This part carries all the others in a handheld fibre cleaver. Datum: x = 0 at the pivot, rear positive; z = 0 on the leaf's seat.

- Pivot pin: 2.96 mm, at z 13.5. Two 6 mm clips, inner faces 16.6 mm apart, keep it.
- Leaf: 17.6 mm wide, seated from x -28.5 and free ahead of it. Two M1.6 screws at x -24, y ±6. Its 11.7 mm tongue ends at x -4 and needs squaring.
- Head and lever, up to 12.2 mm wide near the pin, swing about it.
- The head's stroke ends on a face through x 4.9, z 3.2, its top leaning 10.5 degrees rearward. Load: 290 N rearward, 4 to 6 mm either side of centre.
- Clamp spring: 7 mm outside, 5.7 mm inside, standing at x 27, z 0. The lever must stop there at z 7.7, with 85 N.
- Damp, sweaty hands; light; 8,000 a year.

Two cheeks, a stop and a spring post on one floor suit a single casting. At 8,000 a year I die-cast it in aluminium A380, parted at the leaf's seat, and paint it.

The cheeks stand 12 mm apart at the seat and open upward by 2 degrees a side, which clears the moving parts and squares the leaf's tongue. A recess in each cheek takes the clip. It is open at the top, so the die needs no slide, and it leaves about 1.5 mm of cheek at the pin.

The head stops on a rib that joins both cheeks, 6.2 mm high and 2 mm thick near its top. Its front face has the given lean, so contact is flat. A 4.6 mm post guides the clamp spring from inside and stops the lever at z 7.7.

The heel is cored from below to save mass, which leaves a 2.8 mm floor and side walls that thin to about 2.2 mm at the rim. The 3 mm pivot hole is reamed in a jig that locates on the stop face, because errors there grow at the blade.

The model, in FreeCAD:

```python
"""Base: x = 0 at the pivot, z = 0 at the flat of its underside, 3.8 mm below the leaf's seat (shelf_z)."""

from math import radians, sin, tan

import FreeCAD as App
import Part
from FreeCAD import Vector

draft_out = 1
draft_in = 2
draft_low = 3
draft_seat = 5
edge_r, corner_r = 0.5, 0.8
base_front, base_rear, base_w, shelf_z = -28.5, 44, 18, 3.8
heel_x = 24
heel_drop = 2
cheek_front, cheek_knee, cheek_top, cheek_gap, cove_r = -6, 6, 26, 12, 4
recess_w, recess_z, recess_span = 8, 12.2, 16.2
heel_wall = 2.8  # the heel is cored from below
pivot_z, pivot_d = 17.3, 3
post_d, post_top = 4.6, 11.5  # guides the clamp spring and stops the lever
stop_top, stop_t = 10, 2  # a rib between the cheeks, which stops the head
head_lift, head_swing = 17, 19.5
head_rear = 6.9
spur_z = -10.5
spur_slope = 13
tongue_end = -4
leaf_screws = [(-24, -6), (-24, 6)]
clamp_spring_x = 27
clamp_spring_d = 7
leaf_thread = 1.6


def rise(run, angle):
    return run * tan(radians(angle))


def spur_back(z):
    """The point (x, z) on the head's stop face at height z, both from the pivot, with the head level."""
    return head_rear + rise(z, spur_slope), z


head_dip = head_swing - head_lift


def side_view(profile, y=0):
    """A face at y, its outline through corners (x, z) or (x, z, radius)."""
    corners = [Vector(p[0], y, p[1]) for p in profile]
    bends = []
    for i, corner in enumerate(corners):
        if len(profile[i]) == 2:
            bends.append((corner,))
            continue
        radius = profile[i][2]
        back = (corners[i - 1] - corner).normalize()
        ahead = (corners[(i + 1) % len(corners)] - corner).normalize()
        half = back.getAngle(ahead) / 2
        inward = (back + ahead).normalize()
        length = radius / tan(half)
        bends.append((corner + back * length, corner + inward * (radius / sin(half) - radius), corner + ahead * length))
    edges = []
    for i, bend in enumerate(bends):
        edges.append(Part.LineSegment(bends[i - 1][-1], bend[0]).toShape())
        if len(bend) == 3:
            edges.append(Part.Arc(*bend).toShape())
    return Part.Face(Part.Wire(edges))


def slab(profile, width, z, draft, r=0, rounded=lambda normal: normal.z > 0.01):
    """A side profile, `width` wide at height z, whose flanks lean in upward by `draft`.
    Their edges get the radius r along the faces that `rounded` picks."""
    reach = 30
    low, high = width / 2 + rise(reach, draft), width / 2 - rise(reach, draft)
    section = [(-low, z - reach), (low, z - reach), (high, z + reach), (-high, z + reach), (-low, z - reach)]
    wedge = Part.Face(Part.makePolygon([Vector(-2 * reach, y, h) for y, h in section])).extrude(Vector(4 * reach, 0, 0))
    body = side_view(profile, reach).extrude(Vector(0, -2 * reach, 0)).common(wedge)
    if r:
        edges = []
        for face in body.Faces:
            u0, u1, v0, v1 = face.ParameterRange
            normal = face.normalAt((u0 + u1) / 2, (v0 + v1) / 2)
            if abs(normal.y) <= 0.9 and rounded(normal):
                # edges that cross from flank to flank are centred on y = 0
                edges += [edge for edge in face.Edges if abs(edge.CenterOfMass.y) > 0.1]
        body = body.makeFillet(r, edges)
    return body


machined = True

# the cheeks' profile runs on below the shelf and is cut off there
cove_x, cove_z, sunk_z = cheek_front - rise(cheek_top - shelf_z, draft_out), shelf_z - 0.2, shelf_z - 2
sunk_x = cheek_knee + (base_rear - edge_r - cheek_knee) * (cheek_top - sunk_z) / (cheek_top - shelf_z)
cheeks = [(cove_x - 2 * cove_r, sunk_z), (sunk_x, sunk_z), (cheek_knee, cheek_top, corner_r), (cheek_front, cheek_top, corner_r),
          (cove_x, cove_z, cove_r), (cove_x - 2 * cove_r, cove_z)]
floor = [(base_front, shelf_z), (base_front + 0.2, 0, corner_r), (heel_x, 0, 10), (base_rear - 0.3, -heel_drop, 1.2), (base_rear, shelf_z)]
hollow_front, hollow_end, hollow_top = clamp_spring_x - clamp_spring_d, base_rear - heel_wall, shelf_z - heel_wall
hollow = [(hollow_front - 1, -2 * heel_drop), (hollow_end + 0.5, -2 * heel_drop), (hollow_end - 0.5, hollow_top, corner_r), (hollow_front, hollow_top, corner_r)]
# the rib's face lies flat on the head's stop face with the head down
spur = Vector(0, 0, pivot_z) + App.Rotation(Vector(0, 1, 0), -head_dip).multVec(Vector(spur_back(spur_z)[0], 0, spur_z))
stop_foot, stop_crest = (spur.x + rise(z - spur.z, spur_slope - head_dip) for z in (shelf_z, stop_top))
stop_back = stop_crest + stop_t + rise(stop_top - shelf_z, draft_seat)
stop = [(stop_back + 1, sunk_z), (stop_back + 1, shelf_z), (stop_back, shelf_z, corner_r), (stop_crest + stop_t, stop_top, edge_r),
        (stop_crest, stop_top, edge_r), (stop_foot, shelf_z, corner_r), (stop_foot - 1, shelf_z), (stop_foot - 1, sunk_z)]

above_shelf = Part.makeBox(3 * base_rear, 2 * base_w, 2 * cheek_top, Vector(-1.5 * base_rear, -base_w, shelf_z))
base = slab(cheeks, base_w, shelf_z, draft_out, edge_r).common(above_shelf)

# the room between the cheeks, with a radius at their roots behind the leaf
for end, r in ((tongue_end + 1, 0), (base_rear + 1, edge_r)):
    room = [(base_front, shelf_z), (end, shelf_z), (end, cheek_top + 1), (base_front, cheek_top + 1)]
    base = base.cut(slab(room, cheek_gap, shelf_z, -draft_in, r, lambda normal: normal.z < -0.9))

# a recess for each clip, open upward
recess_top = recess_w / 2 + rise(cheek_top, draft_out)
recess_outline = [(-recess_w / 2, 0, recess_w / 2), (recess_w / 2, 0, recess_w / 2), (recess_top, cheek_top), (-recess_top, cheek_top)]
recess = side_view(recess_outline).extrude(Vector(0, -2, 0))
recess.Placement = App.Placement(Vector(0, -recess_span / 2, recess_z), App.Rotation(Vector(1, 0, 0), -draft_out))
base = base.cut(recess).cut(recess.rotated(Vector(0, 0, 0), Vector(0, 0, 1), 180))

base = base.fuse(slab(floor, base_w, shelf_z, -draft_low, edge_r, lambda normal: normal.z < 0))
base = base.cut(slab(hollow, base_w - 2 * heel_wall, 0, 2 * draft_seat, edge_r))
base = base.fuse(side_view(stop, cheek_gap / 2 + 1).extrude(Vector(0, -(cheek_gap + 2), 0)))

post_foot, post_h = Vector(clamp_spring_x, 0, shelf_z), post_top - shelf_z
post = Part.makeCone(post_d / 2, post_d / 2 - rise(post_h, draft_low), post_h, post_foot)
base = base.fuse(post).removeSplitter()
post_root = min(base.Edges, key=lambda edge: (edge.CenterOfMass - post_foot).Length)
base = base.makeFillet(edge_r, [post_root])

if machined:
    base = base.cut(Part.makeCylinder(pivot_d / 2, 2 * base_w, Vector(0, -base_w, pivot_z), Vector(0, 1, 0)))
    for x, y in leaf_screws:
        base = base.cut(Part.makeCylinder(leaf_thread / 2, 2 * shelf_z, Vector(x, y, -1)))

result = base
Part.show(result)
```
